Each arm of a folding drone turns on a hinge that clicks at both ends of a 100° swing. This is the hinge's fixed half, 200,000 a year.

Datum: pivot axis and the arm's underside, up positive.
- Arm: 8.2 mm bore, open at the underside. This part is its lower bearing, with about 95 N of side load when someone pushes the open arm against its stop. The arm's barrel, 8 mm in radius, sweeps above the datum.
- Sliding cam: keyed in the arm, with a straight ridge across its face from 2.4 to 3.8 mm radius. The face runs about 3 mm up. A spring presses it down with 50 N, and 64 N when it rides out. You set the ridge's profile.
- It must take at least 0.15 N m to leave either end, and the arm must be pressed against its stops there.
- A 3 mm pin passes through; its clip pulls up against the underside.
- Body shell: seat at -1.7, in a round recess 12.1 mm across and 1 mm deep, with a 5.5 mm slot toward the screw. One M2 screw comes from below, 11.5 mm from the pivot, with its tip at +2.2.
- Two arms fold clockwise and two anticlockwise. One part should serve all.

Bearing, cam and threaded fixing in one small part at 200,000 a year point to zinc die casting. Only the screw hole is drilled and tapped afterwards.

A 12 mm disc, 1.4 mm thick, sits on the shell's seat and stays 0.3 mm under the arm. From it rises a journal of 8.12 mm, which leaves 0.08 mm of play in the bore. Its top face, at 2.7 mm, carries the notches.

These are V grooves 0.8 mm deep with 35° flanks. At 64 N, a mean radius of 3.1 mm and greased friction of 0.1, leaving one takes 64 x 3.1 x tan 41° = 0.17 N m. Each groove lies 0.28 mm beyond the arm's stop, so the ridge rests on a flank and keeps pushing the arm home. The ridge stands 0.8 mm out from the sliding cam's face, with the same 35° flanks and a flat tip 0.7 mm wide, so it never touches the groove's floor.

The ear for the screw stands just outside the barrel's sweep, so it can rise to 2.3 mm and give the M2 thread 3.9 mm of engagement. The grooves are symmetrical about the ear's line, so one plate suits both hands.

The part in build123d (millimetres):

```python
"""Cam plate."""

import math
from build123d import *

CUT = Mode.SUBTRACT
SIDES = (1, -1)
DRAFT = 1.0
FOLD = 100
ARM_GAP = 0.3
PIN_D = 3
CAM_R = 4
CAM_TOP = 2.7
NOTCH_DEPTH = 0.8
NOTCH_FLANK = 35
JOURNAL_D = 8.2
JOURNAL_PLAY = 0.08
PIN_PLAY = 0.06
NOTCH_LEAD = 0.28  # each notch lies this far beyond its stop, so the cam stays on the flank and presses the arm home
PLATE_Z = -1.7
PLATE_R = 6
EAR_X = 11.5
EAR_TOP = 2.3
CAM_Z = CAM_TOP + 0.1


def slope(degrees):
    return math.tan(math.radians(degrees))


def rect(x0, x1, y0, y1, r=0):
    (x0, x1), (y0, y1) = sorted((x0, x1)), sorted((y0, y1))
    return [(x0, y0, r), (x1, y0, r), (x1, y1, r), (x0, y1, r)]


def outline(corners, inset=0.0):
    """A closed line through anticlockwise corners (x, y, radius), moved in by one inset, or by one for each side."""
    count = len(corners)
    insets = inset if isinstance(inset, list) else [inset] * count
    points = [Vector(*c[:2]) for c in corners]
    ways = [(points[(k + 1) % count] - points[k]).normalized() for k in range(count)]
    turns = []
    for k, corner in enumerate(corners):
        a, b = ways[k - 1], ways[k]
        sine = a.cross(b).Z
        tip = points[k] + (b * insets[k - 1] - a * insets[k]) / sine
        if len(corner) < 3 or not corner[2]:
            turns.append((tip,))
            continue
        r = max(corner[2] - math.copysign(1, sine) * min(insets[k - 1], insets[k]), 0.3)
        half = math.acos(a.dot(b)) / 2
        turns.append((tip - a * r * math.tan(half), tip + (b - a).normalized() * r * (1 / math.cos(half) - 1), tip + b * r * math.tan(half)))
    edges = []
    for here, there in zip(turns, turns[1:] + turns[:1]):
        edges += [Edge.make_three_point_arc(*here)] if len(here) == 3 else []
        edges.append(Edge.make_line(here[-1], there[0]))
    return Wire(edges)


def prism(plan, z0, z1, wall=0.0, draft=DRAFT, bevel=None, weights=None, datum=None, on=Plane.XY):
    """A plan drawn from z0 to z1 with draft. bevel: height and inset at z1, weighted for each side. With wall: the room inside it, open at z0."""
    way, datum = math.copysign(1, z1 - z0), z0 if datum is None else datum
    lean = lambda z: wall + (z - datum) * way * slope(draft)
    start, end = z0 - way * (wall > 0), z1 - way * wall
    levels = [(start, lean(start)), (end, lean(end))]
    if bevel:
        angles = [math.atan2(bevel[1] * w, bevel[0]) for w in weights or [1] * len(plan)]
        knee = z1 - way * (bevel[0] + wall * math.tan(max(angles) / 2))
        levels[1:] = [(knee, lean(knee)), (end, [lean(end) + (bevel[0] - wall) * math.tan(a) + wall / math.cos(a) - wall for a in angles])]
    return Solid.make_loft([on * Pos(0, 0, z) * outline(plan, inset) for z, inset in levels], ruled=True)


def peg(x, y, z0, z1, d, draft=DRAFT, on=Plane.XY):
    """A boss or cored hole of diameter d at z0, which narrows toward z1."""
    base = Plane(on.from_local_coords((x, y, z0)), x_dir=on.x_dir, z_dir=on.z_dir * math.copysign(1, z1 - z0))
    length = abs(z1 - z0)
    return Solid.make_cone(d / 2, d / 2 - length * slope(draft), length, base) if draft else Solid.make_cylinder(d / 2, length, base)


def notch(depth, start):
    """A V in the journal's top face, down to that depth, from x = start to the rim."""
    half = lambda d: 0.2 + (NOTCH_DEPTH - d) / slope(NOTCH_FLANK)
    return prism([(-half(depth), CAM_TOP - depth), (half(depth), CAM_TOP - depth), (half(-0.1), CAM_Z), (-half(-0.1), CAM_Z)], start, CAM_R + 0.5, draft=0, on=Plane.YZ)


with BuildPart() as plate:
    add([peg(0, 0, PLATE_Z, -ARM_GAP, 2 * PLATE_R), prism(rect(-EAR_X, 0, -2.5, 2.5), PLATE_Z, -ARM_GAP), peg(-EAR_X, 0, PLATE_Z, EAR_TOP, 5.2, 1.5)])
    add([peg(0, 0, -ARM_GAP, CAM_TOP - 0.3, JOURNAL_D - JOURNAL_PLAY, 0), peg(0, 0, CAM_TOP - 0.3, CAM_TOP, JOURNAL_D - JOURNAL_PLAY, 30)])
    add([Rot(0, 0, turn + side * FOLD / 2) * Pos(0, side * NOTCH_LEAD) * notch(NOTCH_DEPTH, 1) for side in SIDES for turn in (0, 180)], mode=CUT)
    add([peg(0, 0, CAM_TOP, CAM_TOP - NOTCH_DEPTH - 0.1, 4.6, 5), peg(0, 0, PLATE_Z, CAM_TOP, PIN_D + PIN_PLAY, 0), peg(-EAR_X, 0, PLATE_Z, EAR_TOP, 2, 0)], mode=CUT)

result = plate.part
```
